A camera of up to 3 kg floats on twelve silicone balls under a mapping drone, and this fixed plate carries the balls. Seen from its centre, it hangs from four M4 screws with 8 mm spacers at (±44, ±44). The balls clip into 8 mm holes in plates 2 mm thick, are 16 mm across and are rated at 600 g each. A second plate lies on top of them. From that one, six 6 mm posts pass down through this plate at (±54, ±24) and (0, ±38), and must be free to swing 2.5 mm any way. Cables and aerials hang down from radius 90 outward. A hard touchdown loads the plate with about 350 N. It lives outdoors, and 60 are wanted a year.

The balls fix the thickness at 2 mm. What remains is a flat pattern of holes, which I rout from phenolic laminate; it is light and doesn't rust.

The disc is 154 mm across, 13 mm inside the cables. The balls sit on a radius of 69 mm, as far out as the edge allows with 4 mm of material left, because a wide base resists tilting best. They stand in threes, 33 degrees apart about each axis. Eight of them therefore lie about 15 mm from a screw, and only four load the plate between screws. At touchdown one of those brings 29 N to an 88 mm span; where a post hole leaves 32 mm of width, that is about 30 MPa.

Twelve balls share 30 N, 2.5 N each against 5.9 rated.

The post holes are 11 mm, which gives the 2.5 mm of swing all round. The screw holes are 4.5 mm. A 52 mm opening in the middle, where nothing is carried, saves 6 g.

The model, in build123d:

```python
"""Belly plate."""

from math import cos, radians, sin
from build123d import *

CUT = Mode.SUBTRACT
CLEAR = {2.2: 2.5, 2.5: 2.9, 3: 3.4, 4: 4.5}  # screw diameter: clearance hole


def corners(x, y):
    return [(x, y), (-x, y), (-x, -y), (x, -y)]


def polar(radius, angle):
    return radius * cos(radians(angle)), radius * sin(radians(angle))


BELLY_XY = corners(44, 44)
MOUNT_T, MOUNT_D, MOUNT_BORE = 2, 154, 52
DAMPER_R = 69
DAMPER_SPREAD = 33
DAMPER_NECK = 8
DAMPER_XY = [polar(DAMPER_R, 90 * k + side * DAMPER_SPREAD) for k in range(4) for side in (-1, 0, 1)]
POST_D = 6
HANGER_X = 54
HANGER_Y = 24
HANGER_PLAY = 2.5
HANGER_MIDDLE = 38
HANGER_XY = corners(HANGER_X, HANGER_Y) + [(0, HANGER_MIDDLE), (0, -HANGER_MIDDLE)]

with BuildPart() as plate:
    with BuildSketch():
        Circle(MOUNT_D / 2)
        for places, d in (([(0, 0)], MOUNT_BORE), (BELLY_XY, CLEAR[4]), (DAMPER_XY, DAMPER_NECK), (HANGER_XY, POST_D + 2 * HANGER_PLAY)):
            with Locations(*places):
                Circle(d / 2, mode=CUT)
    extrude(amount=MOUNT_T)

result = plate.part
```
